- Gives one end of a pool robot at least 3.5 N of lift, so that it stays level and light under water to 3 m depth.
- Origin at the robot's middle on the pool floor; x across, −y toward this end, z up; mm.
- It stands on the chassis's deck, z 93. Two pegs rise from the deck at x ±80, y −150, each 4 across and 16 high.
- Side walls at x ±135.
- The shell's inner face closes the front: in the middle plane an arc of radius 267 about y 86, z 39. At x ±134 it lies 8 to 11 further back.
- A filter cassette reaches to y −132, and a lid's ledge begins at z 160.
- It must not work loose when the robot is lifted and dropped back in.
- Needed: two per robot, 40,000 a year.

Lift of 3.5 N means at least 0.36 litres of something that never soaks. Closed-cell foam does it at very little weight, and the space in the robot's nose is otherwise empty.

The block fills that space from the deck up to z 154. Its front follows the shell with 0.3 mm of room, its ends stop 0.3 mm short of the side walls, and its back starts at y −135, clear of the cassette. That makes about 0.445 litres, or 4.4 N before its own weight.

Two holes of 3.6 mm grip the 4 mm pegs, so it stays put during assembly. Afterwards the sloping shell above holds it down, and no screw or glue is needed.

It is foamed to shape in a shut mould. Cutting the curved front from sheet would be slow and wasteful. The back and ends lean by 1 degree so that the soft part comes out easily.

The part in build123d (millimetres):

```python
"""Trim float. It fills the nose under the dome, which holds it down on its pegs."""

import math
from functools import cache
from build123d import *

DRAFT = 1
WALL = 3  # shell and chassis
DOME_TOP = 266
DOME_ARCS = ((162, 53), (270, 88))  # radius, and the slope at which each arc of the middle line ends
CROWN_R, CROWN_TILT = 820, 32
DECK_Z = 90
INTAKE_X = 95
INTAKE_Y = (-92, -77.5)
RIM_TOP = 22
RIM_BOTTOM = 9
RIM_SCREW_Y = -53
RIM_CUP_D = 12.2
RIM_CUP_Z = 39.5
FLOAT_Y, FLOAT_TOP, FLOAT_PEG = -135, 154, (80, -150)  # the floats leave it level, and about 5.5 N heavy under water
FLOAT_PEG_D, FLOAT_PEG_LONG, FLOAT_GRIP = 4, 16, 0.4
SHUT_GAP = 0.3
BULKHEAD_X = (135, 137.5)


def tan(angle):
    return math.tan(math.radians(angle))


def polar(radius, angle):
    return radius * math.cos(math.radians(angle)), radius * math.sin(math.radians(angle))


def closed(*edges):
    """A wire through the edges, with straight lines over the gaps between them."""
    chain = []
    for edge, following in zip(edges, edges[1:] + edges[:1]):
        chain.append(edge)
        if (edge @ 1 - following @ 0).length > 1e-6:
            chain.append(Edge.make_line(edge @ 1, following @ 0))
    return Wire(chain)


def peg(at, way, d, length, draft=DRAFT):
    """A round pin that starts with diameter d and narrows along its way."""
    plane = Plane(at, z_dir=way)
    return Solid.make_cone(d / 2, d / 2 - length * tan(draft), length, plane) if draft else Solid.make_cylinder(d / 2, length, plane)


def block(xs, ys, zs, r=0, draft=DRAFT):
    """A box with corner radius r that has its sizes at zs[0] and narrows toward zs[1]."""
    def rim(z, less):
        wire = Wire.make_rect(abs(xs[1] - xs[0]) - 2 * less, abs(ys[1] - ys[0]) - 2 * less)
        wire = wire.fillet_2d(r - less, wire.vertices()) if r else wire
        return wire.translate((sum(xs) / 2, sum(ys) / 2, z))
    return Solid.make_loft([rim(zs[0], 0), rim(zs[1], abs(zs[1] - zs[0]) * tan(draft))], ruled=True)


UP = (0, 0, 1)
DOWN = (0, 0, -1)


@cache
def dome(depth=0):
    """The front dome: two tangent arcs, swept across the robot on a large radius."""
    (top_r, bend), (low_r, end) = DOME_ARCS
    way = lambda slope: Vector(0, *polar(1, 90 + slope))
    top = Vector(0, 0, DOME_TOP - top_r)
    low = top + way(bend) * (top_r - low_r)
    arcs = [Edge.make_three_point_arc(*(centre + way(slope) * (r - depth) for slope in (a, (a + b) / 2, b))) for centre, r, a, b in ((top, top_r, -15, bend), (low, low_r, bend, end))]
    axis = Axis(top + way(CROWN_TILT) * (top_r - CROWN_R), way(CROWN_TILT + 90))
    section = Face(closed(*arcs, Edge.make_line((0, -100, 0), (0, 50, 0))))
    return Solid.revolve(section.rotate(axis, -18), 36, axis)


def intake(grow, zs, draft=DRAFT):
    return block((-INTAKE_X - grow, INTAKE_X + grow), (INTAKE_Y[0] - grow, INTAKE_Y[1] + grow), zs, 2 + grow, draft)


def make_intake_rim():
    with BuildPart() as rim:
        add(intake(4.5, (RIM_TOP, RIM_BOTTOM), 0.6))
        add(block((-8, 8), (INTAKE_Y[1], RIM_SCREW_Y + 8), (RIM_TOP, RIM_TOP - WALL), 3))
        add(peg((0, RIM_SCREW_Y, RIM_TOP), UP, RIM_CUP_D, RIM_CUP_Z - RIM_TOP, 0.6))
        add(peg((0, RIM_SCREW_Y, RIM_TOP), UP, 8.4, RIM_CUP_Z - RIM_TOP, -0.6), mode=Mode.SUBTRACT)
        add([intake(2.35, (RIM_TOP, RIM_BOTTOM), 0.6), peg((0, RIM_SCREW_Y, RIM_TOP), DOWN, 4.6, WALL)], mode=Mode.SUBTRACT)
    return rim.part


rim = make_intake_rim()  # another part of the robot, which the float doesn't use

deck, half = DECK_Z + WALL, BULKHEAD_X[0] - SHUT_GAP
with BuildPart() as trim:
    add(block((-half, half), (-190, FLOAT_Y), (deck, FLOAT_TOP), 4))
    add(dome(WALL + SHUT_GAP), mode=Mode.INTERSECT)
    add([peg((s * FLOAT_PEG[0], FLOAT_PEG[1], deck), UP, FLOAT_PEG_D - FLOAT_GRIP, FLOAT_PEG_LONG + 1) for s in (1, -1)], mode=Mode.SUBTRACT)

result = trim.part
```
